- Backs the joint between the lower and upper shells at the port bow, and supports the bow bulkhead in a bump. 2 a year.
- Datum: x to port from the centreline, y aft from the bulkhead's rear face, z up from the joint.
- The lower shell's inner face runs from x 135 at the bulkhead to x 141 at y 247. The lip stays with this shell.
- The upper shell continues that face above z 0 and must slide on and off from above.
- A headlight in front of the bulkhead takes 750 N aft at x 103, z +35. Its lead comes through an 8 mm hole at x 103, and its two screws go in from behind through 8.5 mm holes above and below that. All three must stay free.
- A cross frame stands at y 311.
- Foam in the upper shell comes down to z +3 from y 259 aft.
- Sea water inside and out.

A bump of 750 N has to get from one spot on the bulkhead into a thin shell, so the lip is long. It runs 307 mm aft and is bonded over the 27 mm below the joint. That is about 7,800 mm², or 0.1 MPa of mean shear. Bending in the lip governs: an estimated 20 MPa, still to be tested.

At the bulkhead it grows into a knee that reaches z +40, above the load. The knee is about 55 mm long at the skin and narrows to 4.5 mm at x 109, clear of the lead's hole and of both screws' holes, which reach x 107.25. The aft end tapers, so the load fades out along the glue.

The strip is 4.35 mm thick and stands 8 mm above the joint to guide the upper shell. There it steps in by 0.35 mm, which gives 0.5 mm of play. It is printed solid in PETG on its lower edge, so the push runs along the layers.

The model, in build123d:

```python
"""Port lip. Built with x to port, y aft and z up, the bulkhead's rear face at y -467 and the joint at z 72; the result is then turned, so that its x runs aft and its y to starboard."""

import functools
import math
from build123d import *

WALL = 4
SEAM = 72
HULL_ROWS = [  # y, half width, keel, crown, fullness of the section
    (-500, 137, 10, 139, 4.8), (-420, 142, 2, 148, 3.7), (-325, 144, 0, 152, 2.9), (-220, 145, 0, 152, 2.8),
    (200, 145, 0, 152, 2.8), (310, 139, 0, 152, 2.8), (410, 124, 7, 142, 2.9), (500, 104, 17, 128, 3.2)]
BOW = HULL_ROWS[0][0]
STERN = HULL_ROWS[-1][0]
BOW_ROUND, STERN_ROUND = (24, 20, 16), (32, 30, 20)  # depth, in plan, from the side
DRAFT, RAKE, LEAN_RUN = 3, 22, 170  # degrees of the sides and of the chin, and the length over which the ends lean
DECK, BOTTOM = 1, -1
BOND = 0.15
FREE = 0.5
LINING, LIP_TAIL, LIP_Z = 4.5, (-222, -160), (45, 80)  # thickness of what is bonded inside the skin; tapered aft end and edges of the lips behind the seam
KNEE_X, KNEE_TOP, KNEE_L, KNEE_RUN = 109, 112, 70, 140  # each lip ends in a knee behind its headlight, and starts to rise to it this far from the bow frame
BOW_FRAME_Y = -467


def hull_row(y):
    """Half width, keel, crown and fullness at y, on curves that pass through the rows and never overshoot them."""
    rates = [[(v - u) / (b[0] - a[0]) for u, v in zip(a[1:], b[1:])] for a, b in zip(HULL_ROWS, HULL_ROWS[1:])]
    slopes = [rates[0], *([2 * p * q / (p + q) if p * q > 0 else 0 for p, q in zip(a, b)] for a, b in zip(rates, rates[1:])), rates[-1]]
    k = max(0, sum(y > row[0] for row in HULL_ROWS[:-1]) - 1)
    step = HULL_ROWS[k + 1][0] - HULL_ROWS[k][0]
    t = (y - HULL_ROWS[k][0]) / step
    return [(1 + 2 * t) * (1 - t) ** 2 * a + t * (1 - t) ** 2 * step * p + t * t * (3 - 2 * t) * b + t * t * (t - 1) * step * q
            for a, b, p, q in zip(HULL_ROWS[k][1:], HULL_ROWS[k + 1][1:], slopes[k], slopes[k + 1])]


def skin(y, angle, side):
    """A point of the outer skin at station y: angle 0 is the port seam, 90 the crown or the keel."""
    half, keel, crown, full = hull_row(y)
    high = crown - SEAM if side == DECK else SEAM - keel
    for left, (deep, in_plan, from_side) in ((y - BOW, BOW_ROUND), (STERN - y, STERN_ROUND)):
        fall = 1 - math.sqrt(1 - max(0, 1 - left / deep) ** 2)
        half, high = half - in_plan * fall, high - from_side * fall
    c, s = math.cos(math.radians(angle)), math.sin(math.radians(angle))
    reach = (abs(c) ** full + max(s, 0) ** full) ** (-1 / full)
    rise, draft = high * reach * s, math.tan(math.radians(DRAFT))
    bow_lean = math.tan(math.radians(DRAFT if side == DECK else RAKE)) * max(0, 1 - (y - BOW) / LEAN_RUN) ** 2
    stern_lean = draft * max(0, 1 - (STERN - y) / LEAN_RUN) ** 2
    return Vector((half - rise * draft) * reach * c, y + rise * (bow_lean - stern_lean), SEAM + side * rise)


def outward(y, angle, side):
    along = skin(y + 0.01, angle, side) - skin(y - 0.01, angle, side)
    around = skin(y, angle + 0.01, side) - skin(y, angle - 0.01, side)
    return along.cross(around).normalized() * side


def under_skin(y, angle, side, depth):
    return skin(y, angle, side) - outward(y, angle, side) * depth


def stations():
    """The sections of each loft: one loft round each end, and one from each row to the next."""
    turns = [1 - math.cos(math.radians(a)) for a in (8, 20, 32, 44, 56, 68, 79, 90)]
    bow, stern = [BOW + BOW_ROUND[0] * t for t in turns], [STERN - STERN_ROUND[0] * t for t in reversed(turns)]
    breaks = [bow[-1], *[row[0] for row in HULL_ROWS[1:-1]], stern[0]]
    return [bow, *[[a + (b - a) * k / 5 for k in range(6)] for a, b in zip(breaks, breaks[1:])], stern]


def hull_section(y, side, depth):
    """Across the deck or the bottom, depth under the skin, with a skirt past the seam."""
    skirt = 10 + depth
    angles = [-skirt + (180 + 2 * skirt) * k / 26 for k in range(27)]
    if min(y - BOW, STERN - y) < 0.5:
        end = Face(Wire.make_polygon([skin(y, a, side) for a in (0, 90, 180)])).normal_at()
        end, normals = end * math.copysign(1, end.Y * y), [outward(y, a, side) for a in angles]
        points = [skin(y, a, side) - (end + normal) * depth / (1 + end.dot(normal)) for a, normal in zip(angles, normals)]
    else:
        points = [under_skin(y, a, side, depth) for a in angles]
    return Wire([Edge.make_spline(points, parameters=list(range(len(points)))), Edge.make_line(points[-1], points[0])])


@functools.cache
def half_hull(side, depth=0):
    """Deck or bottom as a solid, depth under the skin."""
    lofts = [[hull_section(y, side, depth) for y in ys] for ys in stations()]
    plates = [face for sections in lofts for face in Solid.make_loft(sections).faces() if len(face.edges()) == 4]
    return Solid(Shell([Face(lofts[0][0]), *plates, Face(lofts[-1][-1])])).fix()


@functools.cache
def beyond(side, depth):
    """All that lies outside that half of the hull."""
    return Solid.make_box(500, 1200, 200, Plane((-250, -600, SEAM if side == DECK else SEAM - 200))).cut(half_hull(side, depth))


def trim(place, bottom=WALL + BOND, deck=WALL + FREE):
    """Cuts the piece being built, which will stand at place, back to so far under the skin."""
    for side, depth in ((BOTTOM, bottom), (DECK, deck)):
        if depth is not None:
            add(beyond(side, depth).moved(place.inverse()), mode=Mode.SUBTRACT)


def hollow_out(depth):
    """Leaves of the piece being built, which stands where it is drawn, what lies within depth of the skin; over the seam it steps in by the deck's play less the glue line."""
    for side, step in ((BOTTOM, 0), (DECK, FREE - BOND)):
        add(half_hull(side, depth + step).split(Plane.XY.offset(SEAM), Keep.TOP if side == DECK else Keep.BOTTOM), mode=Mode.SUBTRACT)


LIP = Rot(0, 0, 90)


def seam_lip():
    """The port one, where it stands. Bonded inside the bottom's rim; the deck slides over it. Its knee backs the bow frame to the top of the headlight, and leads a bump into the long bond in shear."""
    (low, high), start, side = LIP_Z, BOW_FRAME_Y + BOND, hull_row(0)[0]
    with BuildSketch(Plane.YZ.offset(KNEE_X)) as outline:
        Polygon((start, low), (LIP_TAIL[1], low), (LIP_TAIL[1], low + LINING), (LIP_TAIL[0], high), (start + KNEE_RUN, high), (start + KNEE_L, KNEE_TOP), (start, KNEE_TOP), align=None)
    with BuildPart() as lip:
        extrude(outline.sketch, side - KNEE_X, dir=(1, 0, 0))
        hollow_out(WALL + LINING)
        with BuildSketch(Plane.XY.offset(low)):
            Polygon((KNEE_X, start), (side, start), (side, start + KNEE_L), (KNEE_X, start + LINING), align=None)
        extrude(amount=KNEE_TOP - low, dir=(0, 0, 1))
        trim(Location())
    return lip.part


piece = seam_lip()

with BuildPart() as laid:
    with Locations(LIP.inverse()):
        add(piece)

result = laid.part
```
